- Part of an optical encoder: keeps dust off the code disc and holds the light source square above its track. Heights are from the encoder housing's rear face; angles are from the detector.
- Housing: 64 mm outside, with a 61 mm pilot at its edge, 1.7 mm deep. Three M2.5 threads at 28.5 mm radius, at 60°, 180° and 300°.
- Disc: glass, 48 mm across, turning between heights 2.3 and 3.3 mm. Track radius 21 mm.
- Light source: TO-18 can 4.7 mm across with a rim 5.4 × 0.3 mm, 6.4 mm long with its lens. The rim has an index tab about 1 mm long and 1 mm wide, at 45° to the leads. It hangs from the circuit board above.
- That board is 64 mm across and rests on this part. A pin strip, 11.4 × 2.1 mm at 27 mm radius, joins it to the detector board; the strip's top is at 11 mm.
- A 15 mm hub neck turns in the middle.
- Up to 95 °C. 6,000 a year.

The pin strip fixes the height: the upper board must rest at 11 mm. I mould the part in PBT-GF30, which stays stiff and keeps its size at 95 °C. One shot gives wall, bosses and lamp seat.

A wall about 1.4 mm thick rings the disc, and its skirt drops 1.5 mm over the housing's pilot. That centres the part and makes a lapped joint against dust. Three 5.6 mm bosses run the full height, so the screws clamp the board through solid plastic. They clear the disc's edge by about 1.8 mm.

At the top a 1.5 mm thick bridge reaches in to the track and carries a tube 7.8 mm across and 6 long. Its 4.8 mm bore guides the can over most of its length and keeps the beam upright. A counterbore 8.2 mm across and 0.3 mm deep takes the rim with its index tab. One of 5.6 mm would take the round rim alone: the tab would land on the bridge and hold the can and the board 0.3 mm too high. The tab reaches about 3.7 mm from the can's axis, so it fits whichever way it points, and 0.4 mm is left to the pin strip's slot. The tube ends 1.7 mm above the disc. A slot in the bridge lets the pin strip through.

The part in FreeCAD (millimetres):

```python
"""Emitter holder. A dust ring round the disc, with a bridge that holds the emitter over the code track."""

import FreeCAD as App
import Part
from FreeCAD import Vector
from math import cos, radians, sin, tan

CLEAR = {2: 2.2, 2.5: 2.7, 3: 3.4, 4: 4.5, 5: 5.5}
ENCODER_D = 64
TRACK_R = 21
HOLDER_H, HOLDER_WALL, HOLDER_SKIRT, HOLDER_SCREW_R, HOLDER_BOSS_D = 11, 1.5, 1.5, 28.5, 5.6
BRIDGE_W, EMITTER_TUBE_D, EMITTER_TUBE_L = 18, 7.8, 6
CAN_D = 4.7
CAN_SEAT_D = 8.2  # the rim's index tab reaches 3.7 from the can's axis
CAN_RIM_T = 0.3
CAN_PLAY = 0.1
STRIP_R = 27
STRIP_PINS = 9
STRIP_PITCH = 1.27
DOWN = Vector(0, 0, -1)


def polar(r, angle):
    return r * cos(radians(angle)), r * sin(radians(angle))


def section(points):
    """Half the section of a round piece, through (radius, z)."""
    corners = [Vector(r, 0, z) for r, z in points]
    return Part.Face(Part.makePolygon(corners + corners[:1]))


def tapered_pin(x, y, radius, length, taper):
    """A round pin down from the holder's top, narrower at its lower end."""
    return Part.makeCone(radius, radius - length * tan(radians(taper)), length, Vector(x, y, HOLDER_H), DOWN)


def rounded_plate(x, length, width, radius):
    """A plate under the holder's top, centred on (x, 0), with round corners."""
    plate = Part.makeBox(length, width, HOLDER_WALL, Vector(x - length / 2, -width / 2, HOLDER_H - HOLDER_WALL))
    uprights = [e for e in plate.Edges if e.BoundBox.ZLength > HOLDER_WALL / 2]
    return plate.makeFillet(radius, uprights)


HOLDER_HOLES = [polar(HOLDER_SCREW_R, 60 + 120 * k) for k in range(3)]
HOLDER_PILOT_R = ENCODER_D / 2 - HOLDER_WALL

outer, inner = ENCODER_D / 2, HOLDER_PILOT_R + 0.1
ring = section([(inner, -HOLDER_SKIRT), (outer - 0.15, -HOLDER_SKIRT), (outer, HOLDER_H), (inner - 0.15, HOLDER_H)])
ring = ring.revolve(Vector(0, 0, 0), Vector(0, 0, 1), 360)

bosses = [tapered_pin(x, y, HOLDER_BOSS_D / 2, HOLDER_H, 1) for x, y in HOLDER_HOLES]

bridge = rounded_plate(outer, 2 * (outer - TRACK_R) + EMITTER_TUBE_D + 2, BRIDGE_W, 5)
bridge = bridge.common(Part.makeCylinder(outer - HOLDER_WALL / 2, HOLDER_WALL, Vector(0, 0, HOLDER_H), DOWN))
bridge = bridge.cut(rounded_plate(STRIP_R, 3, STRIP_PINS * STRIP_PITCH + 1, 0.5))

tube = tapered_pin(TRACK_R, 0, EMITTER_TUBE_D / 2, EMITTER_TUBE_L, 1)

holder = ring.multiFuse(bosses + [bridge, tube]).removeSplitter()

# seat for a TO-18 can, its tab pointing any way
seat = Vector(TRACK_R, 0, HOLDER_H)
holder = holder.cut(Part.makeCylinder((CAN_D + CAN_PLAY) / 2, HOLDER_H, seat, DOWN))
holder = holder.cut(Part.makeCylinder(CAN_SEAT_D / 2, CAN_RIM_T, seat, DOWN))

for x, y in HOLDER_HOLES:
    holder = holder.cut(tapered_pin(x, y, CLEAR[2.5] / 2 + 0.1, HOLDER_H, 0.6))

result = holder.removeSplitter()
Part.show(result)
```
